We need the top cover of a palm-size quadcopter, 100,000 a year. Sizes are in mm from the ground under its centre; z is up and s runs along each of four diagonal arms.

- Lower body: rim at z 35, 51.5 across the waist, arms 15.8 at the narrowest, round ends 19.2 wide. Its screw towers end at s 32, z 37 and s 63.3, z 34.5, for 1.4 mm screws from below. Two ears on each arm, at s 37.5 and 16.4 over their outer sides, rise to z 36.2 inside the cover's wall and locate it.
- Motors, 8.5 across, pass through at s 74.2 up to z 46.5. Each winding sheds 1.2 W in hover and needs air through the arm.
- A guard collar, 11.2 across, stands round each motor at z 40. Its lug, 3.6 wide and 7.5 inboard, reaches 0.6 lower and takes a 1.4×5 screw.
- Lamp boards lie loose at s 51, top at z 34.75, and mustn't lift.
- Plugs and leads reach z 41.5 in the middle.
- Blades sweep down to z 49.3 within 33 of each motor's axis.

This is a large, thin, visible skin, so it is injection moulded in ABS with a 0.95 mm wall, and everything inside it draws straight down out of the mould.

Screw bosses, 3 mm thick, meet the towers of the lower body. Each motor passes a hole of 8.9 mm, 0.2 mm clear all round, so the cover locates on the body and not on the motors. A flat seat round the hole carries the guard's collar, and a pocket 0.6 mm deep takes its lug, which stops the guard from turning. A boss under the pocket holds the guard's screw.

Over each lamp board a rib ends 0.2 mm above it: the board can't leave its place, yet the seam closes first. Each arm has eight slots, 1 mm wide, that let the propeller's wash in to cool the motor. They are open toward the top, so blades of the mould form them without slides.

The model, in CadQuery:

```python
"""Canopy."""

import math
import cadquery as cq

PITCH = 105
ARM = PITCH / math.sqrt(2)
SEAM_Z = 35
WALL = 0.95
DRAFT = 1
OUTLINE = [(0, 18.2, 18.2), (5, 23, 14.3), (14, 29.5, 11.4), (27, 37.5, 9.3), (41, 46.5, 8.3), (54, 56, 7.9), (64.5, 65, 8.6), (ARM, ARM, 9.6)]
CROWN = [(48.5, 0.55, 0.45, 0.08), (48.3, 0.53, 0.46, 0.08), (47.6, 0.5, 0.5, 0.07), (45.5, 0.5, 0.55, 0.06), (43.2, 0.52, 0.6, 0.05), (41.5, 0.58, 0.65, 0.04), (40.4, 0.68, 0.75, 0.03), (39.6, 0.8, 0.85, 0.02)]
VENTS = [(41.3, 6.1, 37), (44.3, 6.2, 37.1), (47.3, 6.4, 37.2), (50.3, 6.2, 37.3)]
VENT_W = 1
SEAT_D, SEAT_Z = 10.8, 40
KEY_S = ARM - 7.5
KEY_W = 3.6
KEY_SUNK, KEY_BOSS_Z = 0.6, 36.2  # pocket that clocks the lug, and the boss under it
PILOT_D = 1.1
BOSS_D = 3
SHELL_SCREWS = [(32, 37, 43.4), (63.3, 34.5, 39.2)]  # s, height where the bosses meet, end of the pilot hole
CAN_D = 8.5
LENS_S = 51
LENS_Z = 33
LAMP_GAP = 0.2  # between the lamp board and the canopy's rib, so that the seam closes first
BOARD_T = 0.8
ARMS = [45, 135, 225, 315]


def tan(angle):
    return math.tan(math.radians(angle))


def post(x, y, d, z0, z1, draft=DRAFT):
    """A round boss or core pin, d across at z0, that widens toward z1."""
    height = abs(z1 - z0)
    base, axis = cq.Vector(x, y, z0), cq.Vector(0, 0, z1 - z0)
    if not draft:
        return cq.Solid.makeCylinder(d / 2, height, base, axis)
    return cq.Solid.makeCone(d / 2, d / 2 + height * tan(draft), height, base, axis)


def pad(x0, x1, y0, y1, z0, z1, draft=DRAFT, r=0):
    """A rib, wall or pocket with the given plan at z0, that widens toward z1."""
    grow = abs(z1 - z0) * tan(draft)
    plan = cq.Sketch().rect(x1 - x0 + 2 * grow, y1 - y0 + 2 * grow)
    if r:
        plan = plan.vertices().fillet(r + grow)
    plane = cq.Plane(((x0 + x1) / 2, (y0 + y1) / 2, z1), (1, 0, 0), (0, 0, z0 - z1))
    return cq.Workplane(plane).placeSketch(plan).extrude(abs(z1 - z0), taper=draft).val()


def on_arms(*shapes):
    return cq.Workplane().newObject([shape.rotate((0, 0, 0), (0, 0, 1), angle) for angle in ARMS for shape in shapes])


def stations(table, steps=4):
    """Sections at even steps through the rows, each with its rate of change."""
    rows = [(*plan, *shape) for plan, shape in zip(OUTLINE, table)]
    a, b = rows[1], rows[-2]
    rows = [(a[0] / 2, a[2], a[1], *a[3:]), *rows, (2 * ARM - b[0], 2 * ARM - b[1], *b[2:])]
    for k, u in [(k, i / steps) for k in range(len(rows) - 3) for i in range(steps)] + [(len(rows) - 4, 1)]:
        terms = [(q, (r - p) / 2, p - 2.5 * q + 2 * r - s / 2, 1.5 * (q - r) + (s - p) / 2) for p, q, r, s in zip(*rows[k:k + 4])]
        yield [c0 + u * (c1 + u * (c2 + u * c3)) for c0, c1, c2, c3 in terms], [c1 + u * (2 * c2 + 3 * u * c3) for _, c1, c2, c3 in terms]


def flank_curves(table, wall):
    """Each section as a curve from the ridge to the seam, wall inside the skin."""
    for (at, s, t, z, wide, high, lean), rate in stations(table):
        slope = rate[3] / rate[0]
        tilt = lean * math.hypot(s - at, t) / (high * (z - SEAM_Z))
        ridge = cq.Vector(at, 0, z - wall * math.hypot(1, slope))
        rim = cq.Vector(s, t, SEAM_Z) + cq.Vector(rate[2], -rate[1], 0).normalized() * (wall * math.hypot(1, tilt))
        run, high = cq.Vector(rim.x - at, rim.y, 0), high - 0.2 * wall / (z - SEAM_Z)
        yield cq.Edge.makeBezier([
            ridge,
            ridge + (run + cq.Vector(0, 0, slope * run.x)) * wide,
            rim - run * lean + cq.Vector(0, 0, high * (ridge.z - SEAM_Z)),
            rim,
        ])


def round_end(curve):
    """The skin around the tip of an arm: the last section turned about the arm's end."""
    foot = cq.Vector(ARM, 0, SEAM_Z)
    profile = cq.Wire.assembleEdges([
        curve,
        cq.Edge.makeLine(curve.endPoint(), foot),
        cq.Edge.makeLine(foot, curve.startPoint()),
    ])
    end = cq.Solid.revolve(profile, [], 180, cq.Vector(ARM, 0, 0), cq.Vector(ARM, 0, -1))
    return cq.Workplane(obj=end).faces("%REVOLUTION").val()


def hull(wall=0):
    """The X-shaped body above the seam: one lofted flank and a round end, mirrored and turned to four arms."""
    curves = list(flank_curves(CROWN, wall))
    loft = cq.Solid.makeLoft([cq.Wire.assembleEdges([curve]) for curve in curves])
    flank = cq.Workplane(obj=loft).faces("%BSPLINE").val()
    skin = on_arms(flank, flank.mirror("XZ"), round_end(curves[-1])).vals()
    rim = [edge for face in skin for edge in face.Edges() if abs(edge.positionAt(0.5).z - SEAM_Z) < 1e-4]
    floor = cq.Face.makeFromWires(cq.Wire.combine(rim, 1e-6)[0])
    return cq.Workplane(obj=cq.Solid.makeSolid(cq.Shell.makeShell([*skin, floor])).fix())


def vents():
    """Four slots on each flank of an arm."""
    cutters = [pad(s - VENT_W / 2, s + VENT_W / 2, t, 12, sill, 46, r=0.3) for s, t, sill in VENTS]
    return cutters + [cutter.mirror("XZ") for cutter in cutters]


def key_pocket():
    half = KEY_W / 2 + 0.1
    return pad(KEY_S - half, ARM, -half, half, SEAT_Z - KEY_SUNK, SEAT_Z + 1, 10, half - 0.1)


def make_canopy():
    fittings = cq.Workplane()
    for s, meet, _ in SHELL_SCREWS:
        fittings = fittings.union(post(s, 0, BOSS_D, meet, 50))
    below_seam = cq.Workplane(origin=(0, -3, SEAM_Z - 1)).box(ARM, 6, 1, centered=False)
    fittings = (
        fittings
        .union(pad(LENS_S, LENS_S + 4, -WALL / 2, WALL / 2, LENS_Z + WALL + BOARD_T + LAMP_GAP, 50, 0.5))  # keeps the lamp board and its lens in their seats
        .union(post(KEY_S, 0, BOSS_D, KEY_BOSS_Z, 50))  # boss of the guard's screw
        .union(post(KEY_S, 0, KEY_W + 2.2, SEAT_Z - KEY_SUNK - WALL, 50))
        .union(pad(SHELL_SCREWS[1][0], KEY_S, -1, 1, KEY_BOSS_Z + 0.3, 50))
        .intersect(hull(WALL / 2).rotate((0, 0, 0), (0, 0, 1), -ARMS[0]).union(below_seam))
        .union(post(ARM, 0, SEAT_D, SEAT_Z, SEAT_Z - 2, 0))  # seat of the guard's collar
    )
    holes = [post(ARM, 0, CAN_D + 0.4, SEAT_Z - 2.5, SEAT_Z + 1, 0), post(KEY_S, 0, PILOT_D, KEY_BOSS_Z, SEAT_Z, 0), key_pocket()]
    holes += [post(s, 0, PILOT_D, end, meet, 0) for s, meet, end in SHELL_SCREWS]
    return (
        hull()
        .cut(hull(WALL))
        .union(on_arms(*fittings.solids().vals()))
        .cut(on_arms(*holes, *vents()))
    )


result = make_canopy()
```
